In a window-cleaning robot a fan housing stands on the chassis floor and draws air through a grille. The joint between them has to be airtight, or the robot loses its hold on the glass.

Measured from the grille's centre:
- The grille's slots reach a radius of 34 mm.
- The housing's flat foot covers the radii from 35 to 39 mm.
- Four screw bosses rise from the floor; their rounded roots come in to a radius of 40.9 mm.

Screwed down on its bosses, the housing leaves a gap of 1 mm over the floor. Both faces are moulded plastic and not perfectly flat. The pressure difference is 3 kPa, the air is damp, and the fan vibrates at 367 Hz. The part must stay in place while the housing is lowered onto it. 50,000 a year.

A 1.5 mm foam ring in a 1 mm gap is squeezed by a third. That takes up unevenness in both mouldings, while the bosses, not the foam, set the housing's height. The foam is closed-cell, so damp air can't seep through it, and it is soft enough to stay in touch with both faces while the fan shakes the housing. It doesn't keep the vibration from the floor: that passes through the screws and bosses.

The ring's bore is 70 mm, 1 mm outside the slots all round, so it doesn't narrow the inlet. Its outside is 77.8 mm, which keeps it under the housing's foot and 2 mm clear of the boss roots. That gives a sealing width of 3.9 mm.

It is die cut from self-adhesive sheet. The adhesive holds it on the floor during assembly, so neither part needs a groove.

The model, in build123d:

```python
"""Fan gasket."""

from math import radians, tan
from build123d import *

CORE_DRAFT = 0.6
GRILLE_D = 68
GASKET_T = 1.5
SEAT_R = 39.4


def posts(spots, z0, z1, d, taper=CORE_DRAFT, mode=Mode.ADD):
    """Round posts that stand on z0 and are d across at z1."""
    radii = d / 2 + abs(z1 - z0) * tan(radians(taper)), d / 2
    with Locations(*[(x, y, (z0 + z1) / 2) for x, y in spots]):
        Cone(*radii[::1 if z1 > z0 else -1], abs(z1 - z0), mode=mode) if taper else Cylinder(d / 2, abs(z1 - z0), mode=mode)


FAN_GASKET = (GRILLE_D + 2, 2 * SEAT_R - 1)

with BuildPart() as gasket:
    posts([(0, 0)], 0, GASKET_T, FAN_GASKET[1], 0)
    posts([(0, 0)], 0, GASKET_T, FAN_GASKET[0], 0, Mode.SUBTRACT)

result = gasket.part
```
